A finger put into a power bore of our charging plugs must touch something harmless first. Please design the piece that covers the front end of each 6 mm copper power pin.

Taking the plug's face as zero, the pin's live shoulder is 9 mm behind it. A stud stands forward from the shoulder: a neck 2.6 mm in diameter and 1.5 mm long, then a head 3.6 mm in diameter and 1.5 mm long. Your piece should begin 4 mm behind the face. A spring contact made for a 6 mm pin slides over it at every plugging and must not catch. The pin warms under 32 A. There are eight in each cable, so 160,000 a year.

The headed stud can't be entered by a rigid finished cap, so I mould the tip straight onto the pin. Flame-retardant nylon insulates, resists wear from the sliding contact and flows round the stud. It fills the 0.5 mm deep undercut behind the head, which locks it on without glue.

The tip is 5 mm long and 6 mm in diameter, flush with the copper, so the contact passes the joint without a step. Its front 2 mm narrow to a 3 mm flat, which leads the contact on. That leaves 2 mm of plastic in front of the stud's head and 1.2 mm round it.

The part in FreeCAD (millimetres):

```python
"""Pin tip. Moulded onto each power pin, it keeps a finger off the live metal.

Along z, which counts rearwards from the pin's live shoulder, 9 mm behind the plug's face: the tip's front is at z = -5.
"""

import FreeCAD as App
import Part
from FreeCAD import Vector

POWER_PIN = (6, 6, 7.8, 6, 3.8, 6.4)
PIN_TIP = 4
LIVE_X = 9
POINT_L, STUD_D, STUD_NECK, STUD_L = 2, 3.6, 2.6, 3  # a headed stud keys the insulating tip
GROOVE_W = 1.5


def point_of(d, tip):
    """Half section of a pin's lead-in."""
    return [Vector(0, 0, tip), Vector(d / 4, 0, tip), Vector(d / 2, 0, tip + POINT_L)]


def tip_insert():
    head = Part.makeCylinder(STUD_D / 2, STUD_L - GROOVE_W, Vector(0, 0, -STUD_L))
    neck = Part.makeCylinder(STUD_NECK / 2, GROOVE_W, Vector(0, 0, -GROOVE_W))
    return head.fuse(neck)


pin = tip_insert()
points = point_of(POWER_PIN[0], PIN_TIP - LIVE_X) + [Vector(POWER_PIN[0] / 2, 0, 0), Vector(0, 0, 0)]
profile = Part.Face(Part.makePolygon(points + [points[0]]))
tip = profile.revolve(Vector(0, 0, 0), Vector(0, 0, 1), 360)

result = tip.cut(pin)
Part.show(result)
```
